Two shoulder plates stand on either side of a toy robot's body with their inner faces 42 mm apart, and this piece ties them together across the chest. Each plate is 5.5 mm thick and has a hexagon socket 4.60 mm over corners, with the corners cut back to a 4.5 mm circle; both sockets share one axis and angle. Bosses on the body's front come within 2.5 mm of that axis, a child may press on the middle with about 5 N, assembly is by hand, and production is 100,000 a year.

Bosses 2.5 mm from the axis limit the thickness. I make the rod 4.9 mm in diameter, which just clears them. A 5.3 mm rod would touch.

Each end steps down to a hexagon 5.5 mm long. Its flats key the plates to each other, and its corners, 4.55 mm across, grip the 4.5 mm circle. They grip only on the first 2.9 mm from the plate's inner face, so it goes in by hand. The two steps are 42 mm apart, to match the plates.

Six grooves, 1 mm wide and 7 mm apart, run round the rod and reduce it to 3.9 mm. With 5 N in the middle the moment is 5 x 42/4 = 53 N·mm, and over a modulus of 5.8 mm³ that is 9 MPa, well within ABS. The mould parts along the axis, so the grooves need no slides.

The model, in CadQuery:

```python
"""Chest rod."""

import cadquery as cq

NIP = 0.05
GRIP = 2.9
HOLE = 4.5
LINK_T = 5.5
HEX_D = HOLE + NIP
CHEST_D, CHEST_GROOVE, CHEST_PITCH = 4.9, (3.9, 1.0), 7.0
BODY_X = 21.0


def turned(profile):
    """A solid of revolution about z, from (radius, z) corners."""
    return cq.Workplane("XZ").polyline(profile).close().revolve(360, (0, 0), (0, 1))


def hex_end(z0, z1, d=HEX_D):
    """A hexagon, chamfered at z1. Its corners grip a round hole on the ramped land, measured from z0, and slide freely elsewhere."""
    free = d / 2 - NIP
    crest = z0 + GRIP
    end = (
        cq.Workplane("XY", origin=(0, 0, z0))
        .polygon(6, 2 * free)
        .extrude(z1 - z0)
        .intersect(turned([(0, z0), (d, z0), (free + 0.1, z1 - 0.6), (free - 0.4, z1), (0, z1)]))
    )
    land = cq.Workplane("XY", origin=(0, 0, z0)).polygon(6, d).extrude(GRIP)
    ramp = cq.Workplane("XY", origin=(0, 0, crest)).polygon(6, d).extrude(0.2, taper=20)
    return end.union(land).union(ramp)


groove_d, groove_w = CHEST_GROOVE
rod = cq.Workplane("XY").circle(CHEST_D / 2).extrude(BODY_X, both=True)

groove = turned([
    (groove_d / 2, -groove_w / 4),
    (CHEST_D / 2, -groove_w / 2),
    (CHEST_D, 0),
    (CHEST_D / 2, groove_w / 2),
    (groove_d / 2, groove_w / 4),
])
for k in range(6):
    rod = rod.cut(groove.translate((0, 0, CHEST_PITCH * (k - 2.5))))

end = hex_end(BODY_X, BODY_X + LINK_T)
result = rod.union(end).union(end.mirror("XY"))
```
